This part holds the drive motor of a small radio-controlled truck, and sets the distance between its pinion and a spur gear. That distance must not need adjusting.

Datum: the motor's axis, at the motor's front face.
- Motor: 24.4 mm can with a 6.2 mm boss, 1.8 mm long. Two M2.5 holes, 4.5 mm deep, lie 8.5 mm above and below the axis. The screws are 8 mm long, with 0.5 mm washers.
- The spur gear's axis is level with the motor's, 16.30 mm to the right.
- Chassis floor: 13.7 mm below, with a rib 3 mm wide and 1.2 mm high under the axis. Deck: 17.5 mm above.
- 2.2 mm tapping screws come from floor and deck, 8.0 mm left and 8.1 mm right of the axis, 2.2 mm in front of the motor's face. They enter by up to 6.2 mm.
- Room: 10.8 mm to each side, with a 0.9 mm round where the floor meets the left wall; 4.4 mm in depth, up to a sill of the floor at the lower right.
- Loads: 60 N down from the deck in a landing; 10 N at the gear teeth.
- Yearly need: 10,000.

Gear distance decides this part, so two close fits set it. The motor's boss sits in a 6.25 mm bore, and the floor's rib in a 3.06 mm groove. Together they let the axis shift sideways by about 0.055 mm. The motor's screw holes are 2.7 mm and only clamp.

It is an upright plate, 21.3 × 31.2 × 4.4 mm, that fills the height between floor and deck and so also props the deck. The thickness leaves 8 − 0.5 − 4.4 = 3.1 mm of each motor screw in its thread, without reaching the bottom. It also leaves 1.35 mm of wall on each side of the 1.7 mm pilots, which are 7 mm deep.

Glass-filled nylon, injection-moulded, holds the bore and takes tapping screws directly. The mould parts at half the thickness, and two slides draw the pilots. A window of 2.6 × 12 mm lies between the pilots on each side.

The weakest level section, through bore and windows, is 9.85 × 4.4 mm. The full 60 N gives 1.4 MPa there.

CAD program (FreeCAD, mm):

```python
"""Motor mount. It stands between chassis and deck, and has the face of a 370 motor: two screws 17 apart round the boss. That pilot and the groove in its foot fix the mesh.

x runs to the right, y from the pinion toward the motor, z up. The motor's axis meets its front face at (-16.3, 48, 35.5)."""

import FreeCAD as App
import Part
from FreeCAD import Vector

LEAD = 0.3  # lead-in chamfers
PILOT = 1.7  # for 2.2 tapping screws
SHAFT_Z = 35.5
SPUR_MODULE = 0.5
SPUR_TEETH = 54
PINION_TEETH = 11
MOTOR_X = -SPUR_MODULE * (SPUR_TEETH + PINION_TEETH) / 2 - 0.05  # the mesh is fixed, with room for the acetal to swell
MOTOR_BOSS = 6.2
MOTOR_HOLES = 17
MOTOR_AT, MOUNT_T, MOUNT_GRIP, MOUNT_SCREWS_X = 48, 4.4, 7, (-24.3, -8.2)
MOUNT_KEY = (3, 1.2)  # a rib of the floor, which sets the mount across the mesh
FLOOR_Z, WALL = 20, 1.8
FLOOR_TOP = FLOOR_Z + WALL
DECK_Z = 53


def rectangle(a0, a1, b0, b1, y, t, r=0):
    """A block over x and z, t thick about y; r rounds its corners."""
    block = Part.makeBox(abs(a1 - a0), t, b1 - b0, Vector(min(a0, a1), y - t / 2, b0))
    if r:
        block = block.makeFillet(r, [e for e in block.Edges if e.BoundBox.YLength > t / 2])
    return block


def bore(d, a, b, d_end=None):
    """A round from point a to point b, tapering to d_end."""
    a = Vector(*a)
    way = Vector(*b) - a
    if d_end:
        return Part.makeCone(d / 2, d_end / 2, way.Length, a, way)
    return Part.makeCylinder(d / 2, way.Length, a, way)


def pin_hole(d, length, x=0, z=0, mouths=(-1, 1)):
    """A hole along y, with a lead-in at these ends."""
    hole = bore(d, (x, -length / 2 - 0.2, z), (x, length / 2 + 0.2, z))
    for s in mouths:
        hole = hole.fuse(bore(d + 2 * LEAD + 0.4, (x, s * (length / 2 + 0.2), z), (x, s * (length / 2 - LEAD), z), d))
    return hole.removeSplitter()


BOTH = (-1, 1)
MOUNT_Y = MOTOR_AT - MOUNT_T / 2

left, right, key = MOUNT_SCREWS_X[0] - 2.6, MOUNT_SCREWS_X[1] + 2.6, MOUNT_KEY[0] / 2 + 0.03
mount = rectangle(left, right, FLOOR_TOP, DECK_Z, MOUNT_Y, MOUNT_T, 1)
mount = mount.cut(pin_hole(MOTOR_BOSS + 0.05, MOUNT_T, MOTOR_X, SHAFT_Z).translated(Vector(0, MOUNT_Y, 0)))
for s in BOTH:
    z = SHAFT_Z + s * MOTOR_HOLES / 2
    mount = mount.cut(bore(2.7, (MOTOR_X, MOUNT_Y - MOUNT_T, z), (MOTOR_X, MOUNT_Y + MOUNT_T, z)))
mount = mount.cut(rectangle(MOTOR_X - key, MOTOR_X + key, FLOOR_TOP, FLOOR_TOP + MOUNT_KEY[1] + 0.1, MOUNT_Y, 2 * MOUNT_T))
for x, s in zip(MOUNT_SCREWS_X, (1, -1)):
    mount = mount.cut(rectangle(x - s * 0.6, x + s * 2, SHAFT_Z - 5, SHAFT_Z + 7, MOUNT_Y, 2 * MOUNT_T, 1))
    for z, way in ((FLOOR_TOP, 1), (DECK_Z, -1)):
        mount = mount.cut(bore(PILOT, (x, MOUNT_Y, z), (x, MOUNT_Y, z + way * MOUNT_GRIP)))

result = mount
Part.show(result)
```
